Where the 36 mm rod of a hydraulic cylinder leaves the cylinder head, dust must be kept off it by a rod wiper of 36 × 44 × 6 mm and by a rubber bellows, and this part holds both. It sits in a 52 H7 recess, 5 mm deep, in the head's outer face; the bellows' cuff is 10 mm long, is made for a 52 mm seat and is held by a band clip. The rod slides 240 mm through it, oil pressure is sealed further in, and the yearly need is 500.

Only wiper friction and the pull of the bellows act here, so a press fit is enough and no screws are needed. The collar is turned from C45 tube to 52.08 mm, which leaves interference in the 52 H7 recess, and is blackened.

Of its 15 mm length, 5 mm goes into the head. The other 10 mm is exactly the cuff's seat, at the same diameter, so the outside is one plain cut. A 1 mm chamfer at the outer end helps the cuff on. The wiper sits in a 44 mm counterbore, 6 mm deep, at that same end, where it can be changed without pulling the collar. This leaves a 4 mm wall under the band clip. Behind the wiper the bore is 37 mm, so the rod never touches steel.

CAD program (CadQuery, mm):

```python
"""Wiper collar."""

import cadquery as cq

ROD_D = 36
GUIDE_D = 44
WIPER_L = 6
WIPER_COLLAR_D = 52
WIPER_COLLAR_L = 15

result = (
    cq.Workplane("XY")
    .circle(WIPER_COLLAR_D / 2 + 0.04)
    .circle(ROD_D / 2 + 0.5)
    .extrude(WIPER_COLLAR_L)
    .faces(">Z").workplane(origin=(0, 0, WIPER_COLLAR_L))
    .hole(GUIDE_D, WIPER_L)
    .faces("<Z").edges().chamfer(0.5)
    .faces(">Z").edges(cq.selectors.RadiusNthSelector(0)).chamfer(0.5)
    .faces(">Z").edges(cq.selectors.RadiusNthSelector(-1)).chamfer(1)
)
```
